Power and encoder cables enter a robot's base through two bulkhead connectors, and one removable piece must hold both and close the base's opening, 94 mm wide and 110 mm high, round which lie four M5 threads on 103 × 124 mm. From the opening's centre, the power connector sits 27 mm down (body 84 × 33 mm, flange 113 × 43, M4 screws on 103 × 32) and the encoder connector 27 mm up (body 64 × 33, flange 93 × 43, M4 on 83 × 32). A steel tongue, 60 mm wide and 5 thick, joins the inner side with its top 46 mm below centre and holds the cable clamp, so the piece takes the cables' pull. A neighbouring hatch begins 59.5 mm to one side. Yearly need: 1,000.

The piece is a plate of 117 × 138 mm. Its width is tight: the power connector's flange needs 113 mm, and the hatch leaves 59.5 mm on one side, so 58.5 mm keeps a gap of 1 mm.

S235 suits it because the tongue can be welded straight on, and the clamp, cables and connectors then come out as one unit. It is laser cut, tapped and painted after welding.

At 4 mm the plate is thick enough to tap, so the connectors' M4 screws need no nuts behind. The windows are 66 × 35 and 86 × 35 mm, 1 mm clear of the connector bodies all round. The lower window ends 44.5 mm below centre, which leaves 1.5 mm of plate above the tongue. That is too little for a 3 mm fillet, so the tongue's upper edge is bevelled by 3 mm and welded flush; the fillet runs below it, where 4 mm remain to the opening's edge. Four 5.5 mm holes take the M5 screws, and the corners are rounded to 6 mm.

The model, in OpenSCAD:

```openscad
// Connector plate.
//
// The origin lies on the inner face, 35.5 mm from the opening's centre toward the hatch; y points down, and z out of the base.

$fn = 96;

eps = 0.01;

CLEAR_5 = 5.5;  // ISO 273

ENCODER_BOLTS = [83, 32];  // size 10 B
ENCODER_WINDOW = [66, 35];
ENCODER_V = -27;

POWER_BOLTS = [103, 32];  // size 16 B
POWER_WINDOW = [86, 35];
POWER_V = 27;

INLET_BOLT_HOLE = 4;
WINDOW_RADIUS = 3;

PANEL = [117, 138];  // the connector plate
PANEL_Y = 35.5;
PANEL_RADIUS = 6;
PANEL_THICK = 4;
PANEL_BOLTS = PANEL - [14, 14];

module rounded(size, radius) {
    offset(r = radius)
        square(size - 2 * [radius, radius], center = true);
}

// Round holes at the corners of a rectangle.
module spot(size, diameter) {
    for (sx = [-1, 1], sy = [-1, 1])
        translate([sx * size[0] / 2, sy * size[1] / 2, -eps])
            cylinder(d = diameter, h = PANEL_THICK + 2 * eps);
}

module inlet(window, bolts) {
    translate([0, 0, -eps])
        linear_extrude(height = PANEL_THICK + 2 * eps)
            rounded(window, WINDOW_RADIUS);
    spot(bolts, INLET_BOLT_HOLE);
}

module plate() {
    difference() {
        linear_extrude(height = PANEL_THICK)
            rounded(PANEL, PANEL_RADIUS);
        spot(PANEL_BOLTS, CLEAR_5);
        translate([0, ENCODER_V, 0])
            inlet(ENCODER_WINDOW, ENCODER_BOLTS);
        translate([0, POWER_V, 0])
            inlet(POWER_WINDOW, POWER_BOLTS);
    }
}

translate([PANEL_Y, 0, 0])
    plate();
```
